The user's palm holds one handle of a pair of garden shears by this soft black outer skin.

- It covers a shank that already has a yellow soft layer. Datum: tool pivot, handle mid-plane at z = -4. Width × thickness of the lined shank: 17.6 × 16.6 mm at (-20.2, -50.8), 11.6 × 14.4 at (-21.6, -87), 10.4 × 13 at (-28.8, -121). It rounds off to an end at y = -129, with a 2.5 mm hole on its axis.
- A yellow collar, 18.4 × 17.4 mm, starts at y = -50.8 on a line slanting 12°, and must stay visible.
- Squeezes reach 400 N, with bare, wet or gloved hands, between -20 and 60 °C.
- The finished handle should be no more than 22 mm wide, for small hands.
- 200,000 a year are needed.

The skin only has to feel soft and stay put, because the shank carries the load. A thin layer is enough: 0.7 mm of black TPE, moulded directly onto the lined shank so that the two soft layers bond.

Its outside follows the shank. It measures 19 × 18 mm at the collar, where the hand needs a shoulder to push against, and narrows to about 13 mm wide in the middle for small fingers. The last 10 mm round off to the tip, where the skin is 1 mm thick.

At the top it ends on the collar's slanted edge and stands 0.3 mm above it, which gives the mould a definite line to close on. The sides have 3° of draft from the mid-plane, so the halves of the mould part cleanly.

The pin that holds the lined shank central leaves a 2.5 mm hole in the tip.

CAD program (CadQuery, mm):

```python
"""Blade grip."""

from math import radians, tan
import cadquery as cq

MID = -4
DRAFT = 3
GRIP_T = 0.7
LINER_T = 0.8
COLLAR_H = 3.2
TIP_L = 10
SECTIONS = 44
CENTRE_D, CENTRE_L, SHANK_SHORT = 2.5, 3, 3.5  # the hole in the shank's end by which the moulds centre it
GRIPS = {
    "blade": (12, [(-20.2, -50.8, 19, 18, 0.85), (-19.8, -63, 16.3, 17, 0.8), (-20.2, -75, 14.1, 16.4, 0.78), (-21.6, -87, 13, 15.8, 0.75),
                   (-23.7, -99, 12.4, 15.2, 0.7), (-26.4, -111, 12, 14.8, 0.7), (-28.8, -121, 11.8, 14.4, 0.7), (-30, -130, 11, 13.5, 0.7)]),
    "hook": (9, [(14.7, -54.6, 19.8, 18, 0.93), (13.1, -65, 15, 17, 0.85), (12.5, -76, 13.4, 16.4, 0.78), (12.2, -88, 12.8, 15.8, 0.75),
                 (12, -100, 13, 15.2, 0.7), (11.2, -111, 13.5, 15, 0.7), (9.8, -122, 13.5, 14.6, 0.7), (8.3, -131.5, 12.6, 14.2, 0.7),
                 (7.4, -140.2, 12, 14, 0.7)]),
}


def section(x, y, slant, width, thickness, full):
    """A grip's rounded section, with draft to both sides of the parting."""
    a, h = width / 2, thickness / 2
    quarter = [(a, 0), (a - full * h * tan(radians(DRAFT)), full * h), (full * a, h), (0, h)]
    wire = cq.Wire.assembleEdges([
        cq.Edge.makeBezier([cq.Vector(u * p, 0, v * q) for p, q in quarter[::u * v]])
        for u, v in ((1, 1), (-1, 1), (-1, -1), (1, -1))
    ])
    return wire.moved(cq.Location((x, y, MID), (0, 0, -slant)))


def sleeve(side, layers):
    """The solid of a grip, less so many layers: 0 its outside, 1 the liner's, 2 the shank."""
    slant, rows = GRIPS[side]
    middle = cq.Edge.makeSpline([cq.Vector(x, y, full) for x, y, _, _, full in rows])
    sizes = cq.Edge.makeSpline([cq.Vector(width / 10, y, thickness / 10) for _, y, width, thickness, _ in rows])
    inset, short, point = ((0, 0, 0.7), (GRIP_T, 1, 0.7), (GRIP_T + LINER_T, SHANK_SHORT, 0.45))[layers]
    sections = []
    length = middle.Length()
    start, end = -(0, 1, COLLAR_H - 0.4)[layers], length - short  # an inner layer runs on into what lies above it
    for k in range(SECTIONS + 1):
        down = start + (end - start) * k / SECTIONS
        t = max(down, 0) / length
        x, y, full = middle.positionAt(t).toTuple()
        size = sizes.positionAt(t) * 10
        taper = 1 - point * max(0, 1 - (end - down) / (TIP_L - short)) ** 2
        lean = slant * min(1, 3 * (1 - k / SECTIONS))  # fades out toward the tip
        sections.append(section(x, y - min(down, 0), lean, (size.x - 2 * inset) * taper, (size.z - 2 * inset) * taper, full))
    return cq.Workplane(obj=cq.Solid.makeLoft(sections))


def shank_end(side):
    """The middle of a shank's end."""
    end, tip = (sleeve(side, layers).faces("<Y").val().Center() for layers in (2, 0))
    return cq.Vector((end.x + tip.x) / 2, end.y, MID)


def centre(side):
    origin = shank_end(side) + cq.Vector(0, CENTRE_L, 0)
    return cq.Workplane("XZ", origin=origin.toTuple()).circle(CENTRE_D / 2).extrude(CENTRE_L + TIP_L)


side = "blade"

result = sleeve(side, 0).cut(sleeve(side, 1)).cut(centre(side))
```
